I need the piece that a small desktop robot arm stands on; 300 a year. Measure from the arm's vertical turning axis and the bench top.

Three legs stand on it, at 90, 180 and 270 degrees from the base motor. Each has a sole 38 mm wide, reaching from 42.5 to 52.5 mm out and lying 4 mm above the bench. Two M4 x 10 screws come down through each sole, 47.5 mm out and 14.5 mm to each side, and end 0.4 mm above the bench. On the fourth side the motor, 42.3 mm square and centred 38.3 mm out, rests its back on your piece, 2 mm above the bench. It slides 1 mm outward and 2 mm inward, and may reach 60 C.

The arm can tilt the base with 1 N m in any direction. Users must be able to fix the piece down with 3.5 mm wood screws before the legs go on. It must also stand flat without them.

The legs set the plan: a band 10 mm wide under each sole, closed into an eight-sided ring 105 mm across and left open inside. It is 4 mm thick, and 2 mm under the motor, where a recess 44.3 mm wide lets the motor stand and slide.

The motor's 60 C rules out PLA, so it is PETG, printed flat.

Thin M4 nuts, at most 2.2 mm high, sit in hexagonal pockets 2.4 mm deep in the underside. They stay clear of the bench, so the ring stands on its own face, and 1.6 mm of plastic is clamped above them. The pockets print on support.

Three countersunk 3.9 mm holes, one midway between each pair of leg screws, take the wood screws. Their heads sink flush, so the soles sit flat over them. With 1 N m about an edge 52.5 mm out, the two screws beside the axis share 19 N.

The model, in CadQuery:

```python
"""Foot ring."""

from math import cos, radians, sin
import cadquery as cq

m4_clear = 4.3
nut_play = 0.3
nuts = {2: (4, 1.6), 3: (5.5, 2.4), 4: (7, 3.2), 6: (10, 5.2)}
thin_nut_h = 2
motor_w = 42.3
front_cap_t = 8
stack_t = 20
rear_cap_t = 10
motor_l = front_cap_t + stack_t + rear_cap_t
centres = 38.3
foot_r, foot_w, foot_t, foot_bevel, foot_nut_z = 52.5, 10, 4, 0.6, 0.4
anchor_d, anchor_sink_d = 3.9, 7.4  # for 3.5 mm wood screws
leg_angles = (90, 180, 270)
leg_w = 38
foot_screw = (47.5, 14.5)
deck_z = 40
bridge_t = deck_z - motor_l  # the base motor stands on the ring as a fourth leg


def polar(r, angle):
    return r * cos(radians(angle)), r * sin(radians(angle))


def both_sides(half):
    """Corners that are symmetric about x, from their half on +y."""
    return [*half, *((x, -y) for x, y in reversed(half))]


def cut_square(r, flat):
    """Corners of a square of half-width r, cut off so that its faces keep the half-length flat."""
    return both_sides([(r, flat), (flat, r), (-flat, r), (-r, flat)])


# each place is turned by 30 degrees, so that the nuts have a flat towards the rim
foot_screws = [
    cq.Location((0, 0, 0), (0, 0, 1), a) * cq.Location((foot_screw[0], s * foot_screw[1], 0), (0, 0, 1), 30)
    for a in leg_angles
    for s in (-1, 1)
]
anchor_holes = [polar(foot_screw[0], a) for a in leg_angles]

ring = (
    cq.Workplane("XY")
    .polyline(cut_square(foot_r, leg_w / 2)).close()
    .polyline(cut_square(foot_r - foot_w, leg_w / 2)).close()
    .extrude(foot_t)
    .faces(">Z").edges().chamfer(foot_bevel)
)

# the ring runs on under the base motor
motor_room = (
    cq.Workplane("XY", origin=(centres, 0, bridge_t))
    .box(motor_w + 2, motor_w + 2, foot_t, centered=(True, True, False))
)

nut_pockets = (
    cq.Workplane("XY")
    .pushPoints(foot_screws)
    .polygon(6, (nuts[4][0] + nut_play) / cos(radians(30)))
    .extrude(foot_nut_z + thin_nut_h)
)

top = cq.Workplane("XY", origin=(0, 0, foot_t))
result = (
    ring.cut(motor_room)
    .cut(nut_pockets)
    .copyWorkplane(top)
    .pushPoints(foot_screws)
    .hole(m4_clear)
    .copyWorkplane(top)
    .pushPoints(anchor_holes)  # the ring is screwed to the bench through these, and the legs then cover them
    .cskHole(anchor_d, anchor_sink_d, 90)
)
```
